This part closes the body side of a wheel hub motor, turns with it and drives the parking brake. Datum: wheel's middle on the axle, z away from the body, mm.

- Hub shell: bore 156, outside 172, end face at z = −23, six M4 threads on radius 82, with an O-ring in the bore's chamfer.
- Bearing 20 x 42 x 12, z −26 to −14, outer ring turning. It takes 430 N at full bump.
- Shaft seal 20 x 30 x 7, its outer end at z = −44.
- Brake disc: bore 40 with flats 36 apart, z −40 to −35, 8.5 Nm. The brake's body starts at z = −31 beyond radius 26.
- Encoder ring: bore 50, z −19 to −14.
- Windings reach z = −18.
- Rain and road salt. 40 a year.

Everything here must run true to the axle, so the cover is turned from 6061, with its spigot and bearing seat cut in one chucking. It is then drilled in a jig, and the flats are milled.

The spigot, 155.88 mm across, centres the cover in the shell and backs the O-ring. It ends at z = −19, 1 mm short of the windings. The outer ring turns under load and would creep in a loose seat, so the seat is bored to 41.98 mm for a press fit. Some 40 degrees of warming widen the aluminium by those 0.02 mm more than the steel ring, so the ring is also set in retaining compound. A boss round it leaves a 4 mm wall and carries the encoder ring.

Towards the body a 40 mm sleeve holds the shaft seal. Two flats, 36 mm apart, drive the brake disc and leave 3 mm of wall over the seal. The 8.5 Nm then load the six cover screws with only 17 N each. The outside is painted against salt, with the seats masked.

The model, in FreeCAD:

```python
"""Hub cover. Two flats on its sleeve drive the brake disc."""

import math
import FreeCAD as App
import Part
from FreeCAD import Vector

SIDES = (1, -1)  # the flats lie at +x and -x
CLEAR = {3: 3.4, 4: 4.5, 5: 5.5, 6: 6.6}  # clearance holes
LEAD = 0.5  # lead-in chamfers
HUB_SCREWS = 6
AXLE_D = 20
BEARING_D, BEARING_W, BEARING_AT, BEARING_RELIEF = 42, 12, (-26, 22), 34  # 6004
BEARING_R = (BEARING_D - 0.02) / 2
STACK = (-14, 16)
END_TURN = 4
DRUM_BORE = 156
DRUM_D = 172
DRUM_END = -23
DRUM_SCREW_R = 82
SLEEVE_D, SLEEVE_FLATS, SLEEVE_END, BOSS_D, SEAL = 40, 36, -44, 50, (30, 7)
BRAKE_AT = (-57, -31)


def circle_of(radius, angles):
    return [(radius * math.cos(math.radians(a)), radius * math.sin(math.radians(a))) for a in angles]


def bores(spots, d, z0, z1):
    """Upright holes from z0 to z1."""
    return [Part.makeCylinder(d / 2, z1 - z0, Vector(x, y, z0)) for x, y in spots]


def turned(points):
    """Revolves an outline of (radius, z) about z."""
    outline = Part.makePolygon([Vector(r, 0, z) for r, z in points + points[:1]])
    return Part.Face(outline).revolve(Vector(0, 0, 0), Vector(0, 0, 1), 360)


INNER_SEAT = (BEARING_AT[0], BEARING_AT[0] + BEARING_W)
HUB_ANGLES = [360 * k / HUB_SCREWS for k in range(HUB_SCREWS)]
COVER_SPOTS = circle_of(DRUM_SCREW_R, HUB_ANGLES)
DRUM_R = DRUM_D / 2 - 0.1
COVER_FACE, SPIGOT_R, SPIGOT_END, BOSS_R, FLATS_END = INNER_SEAT[0], (DRUM_BORE - 0.12) / 2, STACK[0] - END_TURN - 1, (BOSS_D - 0.04) / 2, BRAKE_AT[1] + 1
COVER_OUT = [(SLEEVE_D / 2 - LEAD, SLEEVE_END), (SLEEVE_D / 2, SLEEVE_END + LEAD), (SLEEVE_D / 2, FLATS_END), (BOSS_D / 2 + 3, FLATS_END), (BOSS_D / 2 + 7, COVER_FACE), (DRUM_R - LEAD, COVER_FACE),
             (DRUM_R, COVER_FACE + LEAD), (DRUM_R, DRUM_END), (SPIGOT_R, DRUM_END), (SPIGOT_R, SPIGOT_END - LEAD), (SPIGOT_R - LEAD, SPIGOT_END), (BOSS_R, SPIGOT_END), (BOSS_R, INNER_SEAT[1] - LEAD), (BOSS_R - LEAD, INNER_SEAT[1])]
COVER_IN = [(SEAL[0] / 2 + LEAD, SLEEVE_END), (SEAL[0] / 2, SLEEVE_END + LEAD), (SEAL[0] / 2, SLEEVE_END + SEAL[1]), (AXLE_D / 2 + 1, SLEEVE_END + SEAL[1]), (AXLE_D / 2 + 1, INNER_SEAT[0] - 1),
            (BEARING_RELIEF / 2, INNER_SEAT[0] - 1), (BEARING_RELIEF / 2, INNER_SEAT[0]), (BEARING_R, INNER_SEAT[0]), (BEARING_R, INNER_SEAT[1] - LEAD), (BEARING_R + LEAD, INNER_SEAT[1])]

cover = turned(COVER_OUT + COVER_IN[::-1])
for s in SIDES:
    x = s * (SLEEVE_FLATS + SLEEVE_D) / 2
    corner = Vector(x - SLEEVE_D / 2, -SLEEVE_D / 2, SLEEVE_END)
    cover = cover.cut(Part.makeBox(SLEEVE_D, SLEEVE_D, FLATS_END - SLEEVE_END, corner))
cover = cover.cut(bores(COVER_SPOTS, CLEAR[4], COVER_FACE, DRUM_END))

result = cover.removeSplitter()
Part.show(result)
```
